Three of these levers draw back the pressure plate of a car clutch that turns at up to 5,000 rpm; 150,000 are needed a year. Positions are from the pivot axis with the clutch engaged, "inward" being toward the shaft. The pivot is a loose pin, 8 mm by 24 mm, lying in the eye of a bolt. The eye is 10 mm thick and 16 mm across, and the bolt's 10 mm shank rises from it. A flat bearing pushes down 68 mm inward and 14.5 mm up, with 1 kN at worst. The lever must then push up a strut 13 mm outward and 6.7 mm down; the strut's foot is 30 mm long with a 1.75 mm radius. The lever swings 11° either way. At its highest it rests against the clutch's cover, whose inner edge lies 31 mm inward and 11.4 mm up. At full release the plate's back lies 14.6 mm below the axis, with 2.5 mm hollows centred 10.8 mm inward and 16 mm to either side. A 2 mm wire presses on top, 13.5 mm inward. The pin must not escape at speed.

A channel pressed from 3 mm sheet gives depth where the lever bends and stays open below for the pin. I use 16MnCr5, formed in stages and case-hardened, because pin, strut and bearing all work on its surface.

The web dips beside the pivot and then arches over the pin as a socket of 8.25 mm. On the inner side the socket wraps 106°, so its wall is still upright with the lever at its highest, and a spinning lever can't climb the pin. Beyond it a groove of 3.75 mm takes the strut's foot, closed by a short ridge.

The sides reach lowest beside the pin, where the section is about 9.6 mm deep. There 1 kN at 59 mm gives about 480 MPa at their edges. A long opening passes the bolt, 10.5 mm wide at the eye. The body is 32 mm wide at the web, spreads to about 35 mm at the lowest edges of its sides and tapers to 22 mm at the tip, where a raised pad of 13 mm radius stays round under the bearing through the whole swing.

The model, in FreeCAD:

```python
"""Release lever, with the pivot axis at the origin, +X outward and +Z up.

It stands at its highest, 11° above its engaged position; the sizes below are taken before it is tilted by LEVER_TILT, but those of the bolt's opening (SLOT_..., EYE_SLOT_... and LEDGE_Z) after.
"""

import math
import FreeCAD as App
import Part
from FreeCAD import Vector

LEVER_T = 3
LEVER_TILT = 16  # off the flywheel the levers rest against the cover; they lie in the die at the same slant
LEVER_TIP, TIP_W, LEVER_W, TAPER_END, TAPER_BLEND = -72, 22, 32, -18, 60
LEVER_DRAFT, LEVER_CORNER, WEB_Z = 6, 4, 2
PAD_CREST, PAD_HEEL, PAD_ROOT = (-68.5, 9), (-63, 8), -58
PAD_FALL, PAD_R, HEEL_R, ROOT_R = 18, 13, 5, 2
SLOT_END, SLOT_END_D, SLOT_WAIST, SLOT_W = -52, 13, -27, 16.5
EYE_SLOT_FROM, EYE_SLOT_TO, EYE_SLOT_W, LEDGE_Z = -11, 5, 10.5, -7
SOCKET_D, DIP_SLOPE = 8.25, 25
SOCKET_WRAP = 90 + LEVER_TILT  # the socket's inner wall is upright even at the stop, so a spinning lever can't climb its pin
GROOVE_AT, GROOVE_D, RIDGE_SLOPE, RIDGE_L = (13.5, -5.5), 3.75, 65, 1.5
FLANGE_EDGE = ((LEVER_TIP, 4.5), (-60.5, -2), (-33.5, -7), (-9, -14.2), (14, -11))  # the flanges' lower edge, from the tip outward
EYE_D = 16


def sin(degrees):
    return math.sin(math.radians(degrees))


def cos(degrees):
    return math.cos(math.radians(degrees))


def tan(degrees):
    return math.tan(math.radians(degrees))


def side_point(x, z):
    """A point of a lengthwise profile, drawn beside the lever."""
    return Vector(x, -LEVER_W, z)


def tangent_arc(start, heading, end):
    """An arc of a lengthwise profile that leaves its start at the given slope."""
    chord = end - start
    bulge = tan((math.degrees(math.atan2(chord.z, chord.x)) - heading) / 2) / 2
    middle = (start + end) * 0.5 + Vector(chord.z, 0, -chord.x) * bulge
    return Part.Arc(start, middle, end)


def dip_point(along):
    """A point on the web's slope, so far up from the trough beside the lever's socket."""
    centre = SOCKET_D / 2 + LEVER_T + ROOT_R
    return (-centre * sin(SOCKET_WRAP) - ROOT_R * sin(DIP_SLOPE) - along * cos(DIP_SLOPE), centre * cos(SOCKET_WRAP) - ROOT_R * cos(DIP_SLOPE) + along * sin(DIP_SLOPE))


def ridge_point(along, inset):
    """A point on the lever's end ridge, so far beyond the groove and under the upper face."""
    r = GROOVE_D / 2 + inset
    return (GROOVE_AT[0] + r * sin(RIDGE_SLOPE) + along * cos(RIDGE_SLOPE), GROOVE_AT[1] - r * cos(RIDGE_SLOPE) + along * sin(RIDGE_SLOPE))


def lever_form(inset):
    """All that lies under the lever's outer face (inset 0) or under its inner face (inset LEVER_T)."""
    base, nose = -18, LEVER_TIP - 6
    socket, groove = SOCKET_D / 2 + LEVER_T - inset, GROOVE_D / 2 + inset
    fall = math.degrees(math.asin((socket + groove) / math.hypot(*GROOVE_AT)) - math.atan2(GROOVE_AT[1], GROOVE_AT[0]))
    dip = (WEB_Z - dip_point(0)[1]) / sin(DIP_SLOPE)
    # The web, from the tip: pad for the bearing, straight arm, dip, socket for the pin, groove for the strut, ridge
    points = [(nose, PAD_CREST[1] - (PAD_CREST[0] - nose) * tan(PAD_FALL)), PAD_CREST, PAD_HEEL, (PAD_ROOT, WEB_Z), dip_point(dip), dip_point(0)]
    slopes = [math.degrees(math.atan2(b[1] - a[1], b[0] - a[0])) for a, b in zip(points, points[1:])]
    slopes = [slopes[0], *slopes, slopes[-1]]
    points = [
        (x + inset / cos((b - a) / 2) * sin((a + b) / 2), y - inset / cos((b - a) / 2) * cos((a + b) / 2))
        for (x, y), a, b in zip(points, slopes, slopes[1:])
    ]
    curves = []
    last = side_point(*points[0])
    radii = (PAD_R - inset, HEEL_R - inset, ROOT_R + inset, PAD_R - inset)
    for (x, y), a, b, r in zip(points[1:], slopes[1:], slopes[2:], radii):
        trim = r * tan(abs(b - a) / 2)
        arc_start = side_point(x - trim * cos(a), y - trim * sin(a))
        arc_end = side_point(x + trim * cos(b), y + trim * sin(b))
        curves += [Part.LineSegment(last, arc_start), tangent_arc(arc_start, a, arc_end)]
        last = arc_end
    trough = side_point(*points[-1])
    socket_start = side_point(-socket * sin(SOCKET_WRAP), socket * cos(SOCKET_WRAP))
    socket_end = side_point(socket * sin(fall), socket * cos(fall))
    groove_start = side_point(GROOVE_AT[0] - groove * sin(fall), GROOVE_AT[1] - groove * cos(fall))
    groove_end = side_point(*ridge_point(0, inset))
    end = side_point(*ridge_point(RIDGE_L + 12, inset))
    end_foot, nose_foot = side_point(end.x, base), side_point(points[0][0], base)
    curves += [
        Part.LineSegment(last, trough),
        tangent_arc(trough, slopes[-1], socket_start),
        Part.Arc(socket_start, side_point(0, socket), socket_end),
        Part.LineSegment(socket_end, groove_start),
        Part.Arc(groove_start, side_point(GROOVE_AT[0], GROOVE_AT[1] - groove), groove_end),
        Part.LineSegment(groove_end, end),
        Part.LineSegment(end, end_foot),
        Part.LineSegment(end_foot, nose_foot),
        Part.LineSegment(nose_foot, side_point(*points[0])),
    ]
    web = Part.Face(Part.Wire([c.toShape() for c in curves])).extrude(Vector(0, 2 * LEVER_W, 0))
    # Tapered, drafted flanges
    spread = (WEB_Z - base) * tan(LEVER_DRAFT) - inset / cos(LEVER_DRAFT)
    wide = LEVER_W / 2 + spread
    narrow = wide - (LEVER_W - TIP_W) / 2 * (TAPER_END - nose + 10) / (TAPER_END - LEVER_TIP)
    lean = math.degrees(math.atan2(wide - narrow, TAPER_END - nose + 10))
    blend_x = TAPER_END + (TAPER_BLEND - inset) * tan(lean / 2)
    blend_centre, up = Vector(blend_x, wide - (TAPER_BLEND - inset), 0), Vector(0, 0, 1)
    # The space beside a flange, in section where the taper's blend begins
    section = Part.Face(Part.makePolygon([
        Vector(blend_x, wide - base * tan(LEVER_DRAFT), 2 * base),
        Vector(blend_x, 2 * LEVER_W, 2 * base),
        Vector(blend_x, 2 * LEVER_W, -base),
        Vector(blend_x, wide + 2 * base * tan(LEVER_DRAFT), -base),
        Vector(blend_x, wide - base * tan(LEVER_DRAFT), 2 * base),
    ]))
    beside = [
        section.extrude(Vector(40 - blend_x, 0, 0)),
        section.revolve(blend_centre, up, lean),
        section.rotated(blend_centre, up, lean).extrude(Vector(-cos(lean), -sin(lean), 0) * (blend_x - nose)),
    ]
    beside += [s.mirror(Vector(0, 0, 0), Vector(0, 1, 0)) for s in beside]
    form = web.cut(beside)
    # Rounded where the web meets the flanges
    edges = [e for e in form.Edges if abs(e.CenterOfMass.y) > 1 and e.BoundBox.ZMin > base + 1]
    return form.makeFillet(LEVER_CORNER - inset, edges)


SLOT_OUTLINE = [(SLOT_END + SLOT_END_D / 2, SLOT_END_D / 2), (SLOT_WAIST, SLOT_W / 2), (EYE_SLOT_FROM, EYE_SLOT_W / 2), (EYE_SLOT_TO, EYE_SLOT_W / 2)]

outside, inside = lever_form(0), lever_form(LEVER_T)

# Trimmed flanges, deepest under the dip
outline = [*FLANGE_EDGE, ridge_point(RIDGE_L, LEVER_T + 0.5), ridge_point(RIDGE_L, -1), (0, 20), (LEVER_TIP, 20), FLANGE_EDGE[0]]
trimmed = Part.Face(Part.makePolygon([side_point(*p) for p in outline])).extrude(Vector(0, 2 * LEVER_W, 0))
lever = outside.cut(inside).common(trimmed).rotated(Vector(0, 0, 0), Vector(0, 1, 0), LEVER_TILT)

# Opening for the eyebolt, blunted where it ends on the slope
corners = [Vector(x, y, -LEVER_W) for x, y in [(x, -y) for x, y in SLOT_OUTLINE] + SLOT_OUTLINE[::-1]]
slot_end = Part.Arc(corners[-1], Vector(SLOT_END, 0, -LEVER_W), corners[0]).toShape()
opening = Part.Face(Part.Wire(Part.makePolygon(corners).Edges + [slot_end])).extrude(Vector(0, 0, 2 * LEVER_W))
ledge = Part.makeBox(4 * LEVER_T, EYE_SLOT_W, EYE_D, Vector(EYE_SLOT_TO - 2 * LEVER_T, -EYE_SLOT_W / 2, LEDGE_Z))

result = lever.cut(opening).cut(ledge).removeSplitter()
Part.show(result)
```
